The back of our servo motor needs a removable lid over the resolver. Take the lid's seat as z = 0, with the motor on the plus side and y up.

The housing has a bore of 106 H8, 6.5 deep, and an outline 117 across flats. Each corner of the outline has a channel, whose walls would meet at (38, 38) and every 90° round. A key reaches the motor's flange bolts through these channels, so they must stay open. Its M4 threads stand at (30.5, 53) and every 90° round, 11.5 deep. Sunk bolt heads at (-30.5, 53) and every 90° must be covered. Inside, the shaft's tail reaches z = -27, the resolver's plug and leads reach radius 30 at z = -16, and a loop of leads reaches radius 43 at z = -7. The arm leaves 60 mm behind the seat.

There is no load but handling and washing down: IP65, -15 to 100 °C. Fitters take it off to set the resolver, and its seal will hold it fast by then. 10,000 a year.

A thin shell with a stiff flange, at 10,000 a year, is a die casting in A380. Only the seat, spigot, screw holes and notches are machined.

The foot is 6 mm thick and follows the housing's outline, so it covers the sunk bolt heads. Behind it a cone narrows from 101 to 71 mm over 25 mm, with a wall of 2.2. The cone follows the contents, which are widest near the seat, and it leaves the die easily. Its floor is at z = -28.8, 1.8 mm clear of the shaft's tail.

The spigot is 105.96 and 6 long. Its groove, 1.2 deep from the bore, squeezes a 1.5 mm cord by 20%. The four screws stand outside that ring and need no seals of their own.

Two notches in the seat's edge, 1.5 mm deep, take a screwdriver to break the O-ring's hold. They start at radius 55.5, outside the sealed bore.

Pulled straight off over the shaft's tail, the lid needs 27 + 6 + 31 = 64 mm behind the seat, 4 more than the arm leaves. So it is drawn out of the bore, tipped and slid off sideways, and the arm must be open on that side. Tipped by 15.5° with one edge of the spigot at the seat, it reaches 59 mm back, and its other edge just passes the tail.

The part in build123d (millimetres):

```python
"""Cover."""

import math
from functools import cache
from build123d import *

FRAME = 118  # a radius well outside the cover, to which the lathe's cuts reach
BODY = 117  # the housing across flats
FLAT = 63  # width of each flat
LOBE_BEVEL = (4, 2)  # bevel beside a flat: across, down
CHANNEL_ROOT = 38  # where the walls of a corner channel would meet, on both axes
CHANNEL_R = 10
LOBE_R = 3  # rounds the lobes between flats and channels
LOBE_SCREW = (30.5, 53)
COVER_L = 31
DRAFT, CORE_DRAFT = 1, 1.5
STOCK = 0.6  # on faces that are machined
WALL = 2.8
LEAD = 0.5  # lead-in chamfers
COVER_SPIGOT_D = 106
SPIGOT_L = 6
SPIGOT_PLAY = 0.04
GLAND_W, GLAND_DEEP = 2, 1.2
COVER_FOOT = 6
COVER_BASE_D, COVER_END_D = 101, 71
COVER_BASE_R, COVER_END_R = 4, 4
COVER_WALL = 2.2
COVER_HOLE = 4.5
PRY_D, PRY_TO, PRY_DEEP, PRY_ANGLES = 10, 55.5, 1.5, (0, 270)  # notches for a screwdriver, at +x and in the underside
ON_TOP = (Align.CENTER, Align.CENTER, Align.MAX)


def turned(point, degrees):
    c, s = math.cos(math.radians(degrees)), math.sin(math.radians(degrees))
    return (point[0] * c - point[1] * s, point[0] * s + point[1] * c, *point[2:])


def polar(radius, degrees):
    return turned((radius, 0), degrees)


def pattern(point, count):
    return [turned(point, 360 * k / count) for k in range(count)]


COVER_SCREWS = pattern(LOBE_SCREW, 4)
PRY_NOTCHES = [polar(PRY_TO + PRY_D / 2, angle) for angle in PRY_ANGLES]


def outline(points, plane=Plane.XY):
    """A polygon on the plane; a third number rounds that corner."""
    area = sum(a[0] * b[1] - b[0] * a[1] for a, b in zip(points, points[1:] + points[:1]))
    with BuildSketch(plane) as shape:
        Polygon(*[p[:2] for p in (points if area > 0 else points[::-1])], align=None)
        for p in points:
            if len(p) == 3:
                fillet(shape.vertices().sort_by_distance((p[0], p[1], 0))[0], p[2])
    return shape.sketch


def section(points):
    """Half a section about z, from (radius, z) corners."""
    return outline(points, Plane.XZ)


def drafted(sketch, start, end, degrees=CORE_DRAFT):
    """The sketch at height start, narrowing with draft to the height end."""
    way = math.copysign(1, end - start)
    with BuildPart() as prisms:
        for face in sketch.faces():
            with BuildPart() as prism:
                extrude(face, abs(end - start), dir=(0, 0, way))
                draft(prism.faces().filter_by(Plane.XY, reverse=True), Plane((0, 0, 0), z_dir=(0, 0, way)), degrees)
    return prisms.part.moved(Pos(0, 0, start))


def frame_outline(grow=0, bevelled=True):
    """Four flats and four corner channels, through which a key reaches the flange bolts."""
    half, wall, root = BODY / 2 + grow, FLAT / 2 + LOBE_BEVEL[0] + grow, CHANNEL_ROOT + grow
    lobe = [(half, FLAT / 2 + grow / 4, 1.5), (half - LOBE_BEVEL[1], wall, 2)] if bevelled else [(half, wall - 0.5, LOBE_R)]
    corner = lobe + [(root, root, CHANNEL_R)] + [(y, x, r) for x, y, r in lobe[::-1]]
    return outline([turned(p, 90 * k) for k in range(4) for p in corner])


def spigot_cut(diameter, seat, way):
    """What the lathe takes from round a spigot that stands on a seat: its fit, O-ring groove, lead-in and both faces."""
    r, mid, end = (diameter - SPIGOT_PLAY) / 2, SPIGOT_L / 2, SPIGOT_L
    floor, inner = diameter / 2 - GLAND_DEEP, diameter / 2 - WALL - 1
    points = [(FRAME, 0), (r, 0), (r, mid - GLAND_W / 2), (floor, mid - GLAND_W / 2), (floor, mid + GLAND_W / 2), (r, mid + GLAND_W / 2),
              (r, end - LEAD), (r - LEAD, end), (inner, end), (inner, end + 2), (FRAME, end + 2)]
    return section([(radius, seat + way * z) for radius, z in points])


@cache
def cover_casting():
    """z = 0 is its seat, once that is turned."""
    base, end, spigot, tip = COVER_BASE_D / 2, COVER_END_D / 2, COVER_SPIGOT_D / 2 + STOCK, SPIGOT_L + STOCK
    slope = (base - end) / (COVER_L - COVER_FOOT)
    inset, inside = COVER_WALL * math.hypot(1, slope), COVER_SPIGOT_D / 2 - WALL
    knee = -COVER_FOOT - (base - inset - inside + 0.4) / slope
    with BuildPart() as casting:
        add(drafted(frame_outline(0.2, bevelled=False), STOCK, -COVER_FOOT, DRAFT))
        fillet(casting.edges().group_by(Axis.Z)[0], 0.8)
        revolve(section([(0, tip), (spigot - 0.15, tip), (spigot, STOCK, 0.8), (spigot + 1.5, STOCK), (spigot + 1.5, -COVER_FOOT),
                         (base, -COVER_FOOT, COVER_BASE_R), (end, -COVER_L, COVER_END_R), (0, -COVER_L)]), Axis.Z)
        revolve(section([(0, tip), (inside, tip), (inside - 0.4, knee, 3), (end - inset + COVER_WALL * slope, COVER_WALL - COVER_L, 2), (0, COVER_WALL - COVER_L)]), Axis.Z, mode=Mode.SUBTRACT)
    return casting.part


with BuildPart() as cover:
    add(cover_casting())
    revolve(spigot_cut(COVER_SPIGOT_D, 0, 1), Axis.Z, mode=Mode.SUBTRACT)
    with Locations(*COVER_SCREWS):
        Hole(COVER_HOLE / 2, COVER_FOOT + 1)
    with Locations(*PRY_NOTCHES):
        Cylinder(PRY_D / 2, PRY_DEEP, align=ON_TOP, mode=Mode.SUBTRACT)

result = cover.part
```
